A robot base has to return to the same spot on its pedestal after it has been lifted off. Design the locating piece for one front foot; 400 are needed a year, two per robot.

Datum: the joint face between pedestal and base. Below it the pedestal has a round 25.00 mm bore, 8 mm deep. Above it the base has a 25.00 mm bore, 10 mm deep. Both mouths are chamfered 0.5 mm. At the second foot the upper bore is a slot, 2 mm longer. An M16 screw passes through the middle of both and clamps the faces together, and nothing may hold them apart.

If the clamping ever slips, the arm's turning torque puts 8.9 kN sideways on this piece at the joint face. It must go in and come out by hand, in a shop with oil mist and coolant.

Since the screw runs through the same bores, the locator has to be a sleeve. I turn it from 42CrMo4 bar and oil it against rust.

The outside is 24.97 mm. That leaves 0.03 mm in each bore, enough to push it in by hand and still locate. The inside is 17.5 mm, so the M16 screw only clamps and never locates.

The bores are 18 mm deep together. The sleeve is 17 mm long, so 1 mm stays free and the faces always meet first.

The ring that remains has an area of π/4 × (24.97² − 17.5²) = 249 mm². If the joint slips, 8.9 kN gives 36 MPa of shear, which is light for this steel. Chamfers of 0.5 mm on all edges help it into the bores. Both ends are alike, so it can't go in the wrong way round.

The model, in CadQuery:

```python
"""Guide sleeve, standing along z. z = 0 is its lower end, on the floor of the pedestal's bore; the joint face is at z = 8."""

import cadquery as cq

EDGE = 0.5  # chamfer of turned edges and seats
CLEAR = {3: 3.4, 4: 4.5, 5: 5.5, 6: 6.6, 8: 9, 10: 11, 12: 13.5, 16: 17.5}
SLEEVE_D = 25

result = (
    cq.Workplane("XY")
    .circle((SLEEVE_D - 0.03) / 2)
    .circle(CLEAR[16] / 2)
    .extrude(17)
    .faces("<Z or >Z")
    .edges()
    .chamfer(EDGE)
)
```
